A vacuum gripper's body is a hollow aluminium profile, 128 mm wide and 47 mm high, and this piece closes one end. Measure from the middle of the top edge, x to the right as seen from outside and z up. M5 threads in the profile are at (±56, −11) and (±56, −40) mm. Two T-slots for M5 nuts, 11.5 mm wide inside and 7.5 mm deep, run along its top at x = ±32. Its upper corners are rounded with 6 mm, its lower ones with 1 mm. An air-driven ejector in a 20 mm bore starts at (0, −16), and the vacuum chamber can be reached at (45, −16) and (30, −31). Hoses for drive air at 6 bar and for blow-off must arrive from above, in G1/8 fittings. A third G1/8 port serves for leak tests. Each end may add 20 mm of length. A 1 mm rubber gasket lies between. The same piece must suit both ends, with unused ports plugged. 1,200 a year.

The ports set the thickness. A G1/8 thread is 9.7 mm wide, and in a 15 mm plate it keeps 2.6 mm of metal on each side. I mill the cover from 6061-T6 flat bar, because it needs threads and cross-drilled air ways from three sides.

Two ports enter from the top at x = 0 and 45. Each meets a 6 mm way from the inner face at z = −16, one to the ejector and one to the chamber. The test port goes straight through at (30, −31).

Drive air at 6 bar on the 20 mm bore pushes outward with 0.6 x 314 = 188 N, which is light work for four M5 screws. Their heads sit in 4 mm deep recesses, open to the sides so that the cutter can run out.

The outline matches the profile. Two 12 mm notches lie in the top edge at x = ±32. The cover is tumbled and anodised.

The model, in build123d:

```python
"""End cover. Its inner face lies on z = 0 and its outside looks up; x is as seen from outside, and y is the height that the text calls z.
AIR_PORTS and GAUGE_PORT hold x with its sign turned."""

import math
from dataclasses import dataclass
from build123d import *

G18 = 9.73  # G1/8, ISO 228
PITCH = {2: 0.4, 3: 0.5, 4: 0.7, 5: 0.8, 6: 1, 8: 1.25, G18: 0.907, 10: 1.5, 11: 1, 12: 1.75, 25: 1.5}
CLEARANCE = {2: 2.4, 3: 3.4, 4: 4.5, 5: 5.5, 6: 6.6, 8: 9, 10: 11, 12: 13.5}
COUNTERBORE = {4: 8, 5: 10, 6: 11, 8: 15, 12: 20}
SUNK = 0.15  # a countersunk head lies this far under the face
PROFILE = (382, 128, 47)
PROFILE_EDGE = 6
SLOT = (6.2, 2, 11.5, 7.5)  # slot 6: mouth, lip, width, depth
TOP_SLOT_Y = 32
COVER, COVER_NOTCH = 15, 12  # a notch lies in line with each top slot
COVER_SCREWS = [(y, z) for y in (-56, 56) for z in (-11, -40)]
EJECTOR_Z = -16
AIR_PORTS = (0, -45)
GAUGE_PORT = (-30, -31)
FLIP = Rot(180, 0, 0)


def corners(points):
    """The plain corners of an outline; a third number on a point is its chamfer."""
    out = []
    for before, point, after in zip([points[-1], *points], points, [*points[1:], points[0]]):
        if len(point) == 2:
            out.append(point)
            continue
        for other in (before, after):
            share = point[2] / math.dist(point[:2], other[:2])
            out.append(tuple(p + (o - p) * share for p, o in zip(point[:2], other)))
    return [p for p, q in zip(out, [*out[1:], out[0]]) if math.dist(p, q) > 1e-6]


def half_section(points):
    """The sketch of a turned shape, from (radius, z) points."""
    return Face(Wire.make_polygon([(r, 0, z) for r, z in corners(points)]))


def slab(width, height, radius=0, at=(0, 0)):
    """The sketch of a rectangle, with round corners if it has a radius."""
    face = Face.make_rect(width, height)
    return Pos(*at) * (face.fillet_2d(radius, face.vertices()) if radius else face)


def spots(points, z, down=False):
    return [Pos(x, y, z) * (FLIP if down else Pos()) for x, y in points]


@dataclass(frozen=True)
class Holes:
    """A pattern of like holes."""
    name: str
    places: list
    d: float
    depth: float
    tap: float = 0
    thread: float = 0
    counterbore: tuple = ()  # diameter, depth
    countersink: float = 0
    reamed: bool = False
    flat: bool = False
    point: float = 140


def tapped(name, places, size, length, run_out=2):
    return Holes(name, places, round(size - PITCH[size] + 0.01, 1), length + run_out * PITCH[size], size, length)


def tapped_through(name, places, size, thickness):
    return tapped(name, places, size, thickness + 2 * PITCH[size])


def clear(name, places, size, thickness, counterbore=0, sunk=False):
    return Holes(name, places, CLEARANCE[size], thickness + 0.5, counterbore=(COUNTERBORE[size], counterbore) if counterbore else (),
                 countersink=2.24 * size + 2 * SUNK if sunk else 0)


def drill(patterns):
    """Cuts patterns of holes into the piece that is being built."""
    for h in patterns:
        r = h.d / 2
        mouth = [(r, 0)]
        if h.tap:
            mouth = [(r, -h.thread), (h.tap / 2, -h.thread), (h.tap / 2, 0)]
        if h.counterbore:
            mouth = [(r, -h.counterbore[1]), (h.counterbore[0] / 2, -h.counterbore[1]), (h.counterbore[0] / 2, 0)]
        if h.countersink:
            mouth = [(r, r - h.countersink / 2), (h.countersink / 2 + 0.2, 0)]
        point = 0 if h.flat else r / math.tan(math.radians(h.point / 2))
        section = half_section([(0, -h.depth - point), (r, -h.depth), *mouth[:-1], (mouth[-1][0], 0.2), (0, 0.2)])
        cutter = Solid.revolve(section, 360, Axis.Z)
        add([place * cutter for place in h.places], mode=Mode.SUBTRACT, clean=False)


def gripper_outline():
    face = slab(*PROFILE[1:], at=(0, -PROFILE[2] / 2))
    face = face.fillet_2d(PROFILE_EDGE, face.vertices().group_by(Axis.Y)[-1])
    return face.fillet_2d(1, face.vertices().group_by(Axis.Y)[0])


def air_ports():
    return [Pos(-y, 0, COVER / 2) * Rot(-90, 0, 0) for y in AIR_PORTS]


def gauge_port():
    return Pos(-GAUGE_PORT[0], GAUGE_PORT[1], COVER)


SCALLOP = (11, 4)  # round the cover's screw heads: width, depth


def scallop_sketches():
    width = SCALLOP[0]
    return [slab(3 * width, width, 5, (x + math.copysign(width, x), y)) for x, y in COVER_SCREWS]


def notch_sketches():
    return [slab(COVER_NOTCH, 30, 4.5, (side * TOP_SLOT_Y, 15 - SLOT[3])) for side in (-1, 1)]


def end_cover_holes():
    return [clear("corner screws", spots(COVER_SCREWS, COVER - SCALLOP[1]), 5, COVER - SCALLOP[1]),
            tapped_through("gauge port", [gauge_port()], G18, COVER),
            Holes("air ways", spots([(-y, EJECTOR_Z) for y in AIR_PORTS], 0, True), 6, COVER / 2),
            Holes("air ports", air_ports(), 8.8, 2 - EJECTOR_Z, G18, 8)]


with BuildPart() as cover:
    extrude(gripper_outline(), COVER)
    extrude([Pos(0, 0, COVER) * scallop for scallop in scallop_sketches()], SCALLOP[1], dir=(0, 0, -1), mode=Mode.SUBTRACT)
    extrude(notch_sketches(), COVER, mode=Mode.SUBTRACT)
    drill(end_cover_holes())

result = cover.part
```
